Rear half of a plug-in obstacle sensor for a toy quadcopter; 100,000 a year. Datum: sensor centre on the seam with the front half; x across, y up, z rearward.

- Front half: same outline, 27.4 x 15.6 mm with round ends; two 1.4 mm screws from the front, x ±5.8, y 3, reaching 4 mm in.
- Circuit board: 20 wide, 0.8 thick, underside y −4.3, back edge z 6.3.
- Infrared emitters, 3 mm: one along z, tip at z 10.2; one each way along x, on the seam.
- Receiver: 5 mm dome pointing up, on the seam, top y 10. It must not see the emitters directly.
- Pin strip: 8.9 x 2.1, on the seam, at the foot.
- Canopy pocket: 13.64 wide, reaching z 5.12, floor at y −12, 1 mm thick, with a slot 6.5 wide, z 2.5 to 5.1, above the lid's.
- Body lid: y −20.6 to −19.5, slot 6.5 wide, z 2.5 to 4.45.

The complete sensor, held by both halves, pulls off with about 10 N.

The half is an ABS shell with 1.1 mm walls, parted at the seam so that every opening on the seam is a plain notch. Its stalk fills the pocket in the canopy.

A tongue on the stalk, 6 mm wide and 1 mm thick, reaches through the lid's slot. Its barb stands out 0.65 mm and has a 45° back, so a pull cams it free. It springs by 0.55 mm over about 9 mm, a strain of 1.5 × 1 × 0.55 / 9² = 1 %, which ABS takes repeatedly.

Grooved ribs hold the back edge of the circuit board. A walled box around the receiver shuts out direct light from the emitters. The rear emitter looks through a flared hole, with a short fin on each side. Two cored bosses take the screws, so none shows from behind. Two blind notches mark the bevel.

The model, in CadQuery:

```python
"""Head back."""

import math
import cadquery as cq

WALL = 1.0
CASE_WALL = 1.1
DRAFT, PIN_DRAFT, RIB = 1.0, 0.6, 1.0
PILOT_D = 1.1
BOSS_D = 3.2
FRONT_Z = 47
HOUSING_H = 8.5
LID_Z = FRONT_Z + HOUSING_H
HEAD_Z = 75
HEAD_W = 27.4
HEAD_H = 15.6
HEAD_L = 10
HEAD_STRAIGHT, HEAD_TAPER = 5.5, 2.4
STALK_W, STALK_L, STALK_Z, STALK_R = 13.4, 10, 63, 1.5
TONGUE_WS, TONGUE_OUT, HEAD_BARB = (6, 4.6), 4.35, 0.65  # back and front tongue differ, so that the head goes in one way only
PINS = 7
PIN_PITCH = 1.27
HEADER_W = PINS * PIN_PITCH
HEADER_T = 2.1
HEAD_SCREWS = [(x, 3) for x in (-5.8, 5.8)]
IR_D = 3
EYE_DOME_D = 5
DOME_PITCH = 2
BAFFLE_W, BAFFLE_FLOOR = 4.9, 2.1
HEAD_BOARD_L = 12.6
HEAD_BOARD_T = 0.8
HEAD_BOARD_DROP = 4.3


def tan(angle):
    return math.tan(math.radians(angle))


def prism(x0, x1, y0, y1, z0, z1, lean=0.0, level=None, inset=0.0):
    """A drafted block: the outline holds at level (z0 if left out) and leans inward, going up, by lean."""
    level = z0 if level is None else level
    low, high = [inset + (z - level) * tan(lean) for z in (z0, z1)]
    return (
        cq.Workplane("XY", origin=((x0 + x1) / 2, (y0 + y1) / 2, z0))
        .rect(x1 - x0 - 2 * low, y1 - y0 - 2 * low)
        .workplane(offset=z1 - z0)
        .rect(x1 - x0 - 2 * high, y1 - y0 - 2 * high)
        .loft(ruled=True)
    )


def pin(d, tip, root, draft=PIN_DRAFT):
    """A boss, or the core pin of a hole: d at the tip, growing toward the root."""
    height = abs(root - tip)
    cone = cq.Solid.makeCone(
        d / 2, d / 2 + height * tan(draft), height, cq.Vector(0, 0, tip), cq.Vector(0, 0, root - tip)
    )
    return cq.Workplane(obj=cone)


def block(x0, x1, y0, y1, z0, z1):
    return cq.Workplane("XY", origin=(x0, y0, z0)).box(x1 - x0, y1 - y0, z1 - z0, centered=False)


def pilot(bottom, joint):
    """The cored hole of a thread-forming screw, open at the joint."""
    return pin(PILOT_D + 0.04 - 2 * abs(joint - bottom) * tan(PIN_DRAFT), bottom, joint + math.copysign(0.5, joint - bottom))


def stadium(inset, z):
    x, r = (HEAD_W - HEAD_H) / 2, HEAD_H / 2 - inset
    return (
        cq.Workplane("XY", origin=(0, 0, z))
        .moveTo(-x, -r)
        .lineTo(x, -r)
        .tangentArcPoint((x + r, 0), relative=False)
        .tangentArcPoint((x, r), relative=False)
        .lineTo(-x, r)
        .tangentArcPoint((-x - r, 0), relative=False)
        .tangentArcPoint((-x, -r), relative=False)
        .wire()
        .val()
    )


def head_body(wall=0.0):
    """One half of the head on its stalk, y up."""
    slope = (HEAD_TAPER - 0.15) / (HEAD_L - HEAD_STRAIGHT)
    stalk = (
        prism(-STALK_W / 2, STALK_W / 2, STALK_Z - HEAD_Z, -2, -wall, STALK_L / 2 - wall, DRAFT, 0, wall)
        .faces(">Z")
        .edges("|Y")
        .fillet(STALK_R - wall)
    )
    body = cq.Solid.makeLoft(
        [
            stadium(wall - 0.03 * wall, -wall),
            stadium(0.15 + wall, HEAD_STRAIGHT - 0.25 * wall),
            stadium(HEAD_TAPER + wall * (math.hypot(1, slope) - slope), HEAD_L - wall),
        ],
        True,
    )
    return cq.Workplane(obj=body).union(stalk)


def head_half(tongue_w):
    """Its tongue snaps under the upper shell's lid; the barb's back is a 45 degree ramp, so that the head pulls off again with about 10 N."""
    root, catch, inner, peak = STALK_Z - HEAD_Z + 0.5, LID_Z - CASE_WALL - HEAD_Z + 0.1, TONGUE_OUT - WALL, TONGUE_OUT + HEAD_BARB
    profile = [(root, inner), (root, TONGUE_OUT), (catch, TONGUE_OUT), (catch - HEAD_BARB, peak), (catch - HEAD_BARB - 0.3, peak), (catch - 2.6, TONGUE_OUT - 0.1), (catch - 2.6, inner)]
    tongue = cq.Workplane("YZ").polyline(profile).close().extrude(tongue_w / 2, both=True)
    board = -HEAD_BOARD_DROP
    slot_top = HEAD_BOARD_L / 2 + 0.1
    envelope = head_body(WALL / 2)

    rail = prism(7.3, 7.3 + RIB, -8, board + HEAD_BOARD_T + 1.2, 3, HEAD_L, -PIN_DRAFT)
    rails = (
        rail.union(rail.mirror("YZ"))
        .cut(prism(-12, 12, board - 0.1, board + HEAD_BOARD_T + 0.1, 0, slot_top, PIN_DRAFT, slot_top))
        .intersect(envelope)
    )

    # shuts the receiver off from the emitters' direct light
    lead_slots = (
        cq.Workplane("XY", origin=(0, (BAFFLE_FLOOR + 2) / 2, -1))
        .rarray(DOME_PITCH, 1, 3, 1)
        .rect(0.7, BAFFLE_FLOOR + 2)
        .extrude(1.3)
    )
    baffle = (
        prism(-BAFFLE_W, BAFFLE_W, BAFFLE_FLOOR, HEAD_H, 0, HEAD_L, -PIN_DRAFT)
        .cut(prism(-BAFFLE_W, BAFFLE_W, BAFFLE_FLOOR, HEAD_H + 2, -1, HEAD_L + 1, PIN_DRAFT, 0, CASE_WALL))
        .cut(lead_slots)
        .intersect(envelope)
    )

    emitter_collars = (
        cq.Workplane("YZ")
        .circle((IR_D + 2.3) / 2)
        .extrude(HEAD_W / 2 + 0.6, both=True)
        .intersect(block(-20, 20, -5, 5, 0, 5))
    )
    # a fin on each side of the aperture
    fins = (
        cq.Workplane("XZ")
        .polyline([(-5.4, HEAD_L - 0.1), (5.4, HEAD_L - 0.1), (2, HEAD_L + 0.9), (-2, HEAD_L + 0.9)])
        .close()
        .extrude(RIB / 2, both=True)
    )

    # Openings on the seam: side emitters, receiver dome, pin header.
    emitters = cq.Workplane("YZ").circle((IR_D + 0.2) / 2).extrude(HEAD_W / 2 + 2, both=True)
    dome = cq.Workplane("XZ", origin=(0, 5, 0)).circle((EYE_DOME_D + 0.2) / 2).extrude(-(HEAD_H / 2 + 1 - 5))
    header = block(-HEADER_W / 2 - 0.1, HEADER_W / 2 + 0.1, STALK_Z - HEAD_Z - 1, STALK_Z - HEAD_Z + 2, -1, HEADER_T / 2 + 0.05)
    aperture = cq.Workplane("XY", origin=(0, 0, HEAD_L - 2)).circle((IR_D + 0.3) / 2).extrude(4)

    return (
        head_body()
        .union(emitter_collars)
        .union(pin(IR_D + 2.3, HEAD_L + 1.2, HEAD_L - 0.5, 2))
        .union(fins)
        .cut(head_body(CASE_WALL))
        .union(rails)
        .union(baffle)
        .union(tongue)
        .cut(emitters)
        .cut(dome)
        .cut(header)
        .cut(aperture)
        .cut(pin(IR_D + 0.3, HEAD_L + 0.2, HEAD_L + 2, 28))
    )


def head_notches(floor, margin=0.0):
    """Two blind notches, low on the bevel."""
    height = HEAD_L + 1 - floor

    def section(grow):
        return cq.Sketch().rect(3 + 2 * grow, 1.3 + 2 * grow).vertices().fillet(0.45 + grow)

    notch = (
        cq.Workplane(cq.Plane(origin=(10.1, -4.2, floor), xDir=(1, 1, 0), normal=(0, 0, 1)))
        .center(0, -0.15)
        .placeSketch(
            section(margin),
            section(margin + height * tan(PIN_DRAFT)).moved(cq.Location(cq.Vector(0, 0, height))),
        )
        .loft(ruled=True)
    )
    return notch.union(notch.mirror("YZ"))


def make_head_back():
    half = (
        head_half(TONGUE_WS[0])
        .union(head_notches(HEAD_L - 3.2, WALL).intersect(head_body(WALL / 2)))
        .cut(head_notches(HEAD_L - 2))
    )
    for x, y in HEAD_SCREWS:
        half = half.union(pin(BOSS_D, 0, HEAD_L - WALL / 2).translate((x, y, 0)))
        half = half.cut(pilot(5.5, 0).translate((x, y, 0)))
    return half


result = make_head_back()
```
